- Job: the foot of a benchtop pipetting workstation. It carries a sliding deck and a tower, and houses the deck motor.
- Datum: x = y = 0 below the pipetting head, y rearward, z = 0 at the base's underside.
- Deck guide: two blocks, 56 x 60 mm, at x ±55, y 0, seated at z 39; M4 threads on 20 x 45 mm.
- The guide's rail and a rack cross the full width above z 45.4, from y -21 to 54.
- Motor: NEMA 17, face at z 40, shaft at x 0, y 33.
- Deck's home sensor: M8x1, screwed into the base from below at x -34, y 48, its tip at z 44.5, with a lock nut against z 40.
- Cables: up into the tower through a rubber grommet in a 24 mm hole at x -10, y 186.
- Tower: two plates 12.7 mm thick at x ±87.15, y 73.5 to 203.5, standing at z 51; M6 screws from below at y 85, 145 and 192.
- Front: a 16 mm push button at y -88.
- Below: four rubber feet on M5 screws and a 1.5 mm closing sheet.
- Load: 1000 N down on the guide while the tower is pulled up by 1000 N acting at y 0.
- Room: 400 mm deep. Wiped with ethanol. 300 a year.

The load tries to bend the base between guide and tower, so I make it an inverted tray, 270 x 362 x 51 mm, with 7 mm walls. At the first tower screws the moment is 1000 x 85 = 85 N m, which gives about 9 MPa at the lower edge of the side walls.

Sand casting in A356 suits 300 a year; a die-casting tool would not pay. It asks for 2° of draft and generous corners, here R28. Pads inside thicken the roof wherever a seat is cut from above: 6 mm remain at the guide blocks' screws and 4.5 mm over the motor. Screw heads get spot faces on these pads.

A 78 mm wide channel, milled right across, clears rail and rack. The M5 foot bosses stop 1.52 mm short of the rim, so the closing sheet lies inside it. The front of the top slopes down by 8 mm and carries the button in a square recess.

The part in CadQuery (millimetres):

```python
"""Base. Its underside is z = 0, but BASE_TOP, CEILING and the constants that end in _Z count from the bench, FOOT_H lower."""

import cadquery as cq

SHEET, PLATE = 1.52, 12.7
PITCH = {3: 0.5, 4: 0.7, 5: 0.8, 6: 1, 8: 1}
CLEARANCE = {3: 3.4, 4: 4.5, 5: 5.5, 6: 6.6}
CAP_HEAD = {3: 5.5, 4: 7, 5: 8.5, 6: 10}
SIDES = (-1, 1)
BASE_W, BASE_FRONT, BASE_BACK, BASE_R = 270, -125, 237, 28
FOOT_H, BASE_H, BASE_WALL, BASE_DRAFT, BASE_CHAMFER = 10, 51, 7, 2, 3
BASE_TOP = FOOT_H + BASE_H
SLOPE_Y, SLOPE_DROP = -70, 8
ARCH_W, ARCH_H, ARCH_RAMP = 150, 6, 14
BUTTON_Y = -88
BUTTON_Z = 54
BUTTON_NUT_Z = 48
BUTTON_W = 18
BUTTON_D = 16
STRIP_Y, STRIP_Z, STRIP_L, STRIP_W = -108, 54, 76, 3.5
FEET = [(s * (BASE_W / 2 - 23), y) for s in SIDES for y in (BASE_FRONT + 23, BASE_BACK - 23)]
CABLE_HOLE, CABLE_HOLE_D = (-10, 186), 24
DECK_Z = 65
DECK_RAIL_H = 9.5
DECK_GUIDE_H = 16
DECK_BLOCK_X, DECK_BLOCK_L, DECK_BLOCK_W = 55, 56, 60
SEAT_Z, CHANNEL_Z, DECK_MOTOR_Z = DECK_Z - DECK_GUIDE_H, DECK_Z - DECK_RAIL_H - 1, 50
PINION_Y = 33
CHANNEL_Y, CHANNEL_W, SPOT_FACE, DECK_SENSOR = 16.5, 78, 1.5, (-34, 48)
INSIDE = 187
CHEEK_X = (INSIDE - PLATE) / 2
NEMA17 = 42.3
NEMA17_HOLES = 31


def square(a, b=None):
    return [(i * a / 2, j * (b or a) / 2) for i in SIDES for j in SIDES]


DECK_BLOCK_HOLES = square(20, 45)
CEILING = BASE_TOP - BASE_WALL
DECK_BLOCK_SCREWS = [(s * DECK_BLOCK_X + x, y) for s in SIDES for x, y in DECK_BLOCK_HOLES]
FRAME_SCREWS = [(s * CHEEK_X, y) for s in SIDES for y in (85, 145, 192)]


def bores(d, z0, z1, at):
    return cq.Workplane("XY", origin=(0, 0, z0)).pushPoints(at).circle(d / 2).extrude(z1 - z0)


def slabs(w, d, z0, z1, at, r, taper=0):
    plan = cq.Sketch().push(at).rect(w, d).reset().vertices().fillet(r)
    return cq.Workplane("XY", origin=(0, 0, z0)).placeSketch(plan).extrude(z1 - z0, taper=taper)


def cones(r0, r1, z0, h, at):
    cone = cq.Solid.makeCone(r0, r1, h)
    return cq.Workplane("XY", origin=(0, 0, z0)).pushPoints(at).eachpoint(lambda loc: cone.moved(loc), True)


def base_casting():
    """The hollow casting."""
    depth, middle, ceiling = BASE_BACK - BASE_FRONT, (BASE_BACK + BASE_FRONT) / 2, BASE_H - BASE_WALL

    def block(inset):
        top, run = BASE_H - inset, SLOPE_Y - BASE_FRONT
        slope = (
            cq.Workplane("YZ")
            .polyline([
                (SLOPE_Y - 2 * run, top - 2 * SLOPE_DROP),
                (SLOPE_Y + run, top + SLOPE_DROP),
                (SLOPE_Y - 2 * run, top + SLOPE_DROP),
            ])
            .close()
            .extrude(BASE_W, both=True)
        )
        crease = cq.Vector(0, SLOPE_Y, top)
        return (
            slabs(BASE_W - 2 * inset, depth - 2 * inset, 0, top, [(0, middle)], BASE_R - inset, BASE_DRAFT)
            .cut(slope)
            .edges()
            .filter(lambda e: e.BoundingBox().zmin > BASE_H / 2 and (e.Center() - crease).Length > 1)
            .chamfer(BASE_CHAMFER)
        )

    casting = block(0).cut(block(BASE_WALL))
    # Pads under the guide blocks, the channel and the cheeks, and bosses for the feet
    for z, w, d, at in (
        (SEAT_Z - 6, 68, 76, [(s * (DECK_BLOCK_X + 3), 0) for s in SIDES]),
        (DECK_MOTOR_Z, BASE_W - 16, 92, [(0, 16)]),
        (CEILING, 24, 150, [(s * CHEEK_X, 135) for s in SIDES]),
    ):
        casting = casting.union(slabs(w, d, z - FOOT_H - SPOT_FACE, ceiling + 2, at, 4, -35))
    return (
        casting
        .union(cones(15, 21, BUTTON_NUT_Z - FOOT_H - SPOT_FACE, 8, [(0, BUTTON_Y)]))
        .union(cones(6, 8, SHEET, ceiling - 2, FEET))
        .union(cones(7, 11, ceiling - 3, 4, [(x, y) for x, y in FEET if y > 0]))
    )


arch = (
    cq.Workplane("XZ", origin=(0, BASE_FRONT, 0))
    .polyline([
        (-ARCH_W / 2 - ARCH_RAMP, 0),
        (ARCH_W / 2 + ARCH_RAMP, 0),
        (ARCH_W / 2, ARCH_H),
        (-ARCH_W / 2, ARCH_H),
    ])
    .close()
    .extrude(-2 * BASE_WALL)
)

# channel for rail and rack
channel = (
    cq.Workplane("XY", origin=(0, CHANNEL_Y, CHANNEL_Z - FOOT_H))
    .rect(BASE_W, CHANNEL_W)
    .extrude(BASE_TOP - CHANNEL_Z)
)

base = (
    base_casting()
    .cut(arch)
    .cut(channel)
    .cut(slabs(DECK_BLOCK_L + 2, DECK_BLOCK_W + 6, SEAT_Z - FOOT_H, BASE_H, [(s * DECK_BLOCK_X, 0) for s in SIDES], 5))
    .cut(slabs(BUTTON_W + 0.6, BUTTON_W + 0.6, BUTTON_Z - FOOT_H, BASE_H, [(0, BUTTON_Y)], 3.3))
    .cut(slabs(STRIP_L, STRIP_W, STRIP_Z - FOOT_H, BASE_H, [(0, STRIP_Y)], 1.7))
)
for d, at in ((BUTTON_D + 0.5, (0, BUTTON_Y)), (22.5, (0, PINION_Y)), (8, DECK_SENSOR), (CABLE_HOLE_D, CABLE_HOLE)):
    base = base.cut(bores(d, 20, BASE_H, [at]))
base = (
    base
    .cut(slabs(NEMA17 + 1, NEMA17 + 1, 20, DECK_MOTOR_Z - FOOT_H, [(0, PINION_Y)], 5))
    .cut(bores(19, 20, DECK_MOTOR_Z - FOOT_H, [DECK_SENSOR]))
    .cut(bores(25, 20, BUTTON_NUT_Z - FOOT_H, [(0, BUTTON_Y)]))
)

# Deck motor screws, countersunk in the channel
base = (
    base
    .copyWorkplane(cq.Workplane("XY", origin=(0, PINION_Y, CHANNEL_Z - FOOT_H)))
    .rarray(NEMA17_HOLES, NEMA17_HOLES, 2, 2)
    .cskHole(CLEARANCE[3], 2 * 1.12 * 3, 90, depth=8)
)

# Deck block and frame screws, with their heads below
for d, length, z, at in ((4, 10, SEAT_Z - 6 - FOOT_H, DECK_BLOCK_SCREWS), (6, 20, CEILING - FOOT_H, FRAME_SCREWS)):
    base = base.cut(bores(CLEARANCE[d], z, z + length, at)).cut(bores(CAP_HEAD[d] + 1, z - 6, z, at))

# Foot screws: threads that run two pitches past the screws, with the tap drill two more
foot_z = 6 - FOOT_H
base = (
    base
    .cut(bores(5, foot_z, foot_z + 16 + 2 * PITCH[5], FEET))
    .cut(bores(5 - PITCH[5], foot_z, foot_z + 16 + 4 * PITCH[5], FEET))
)

result = base
```
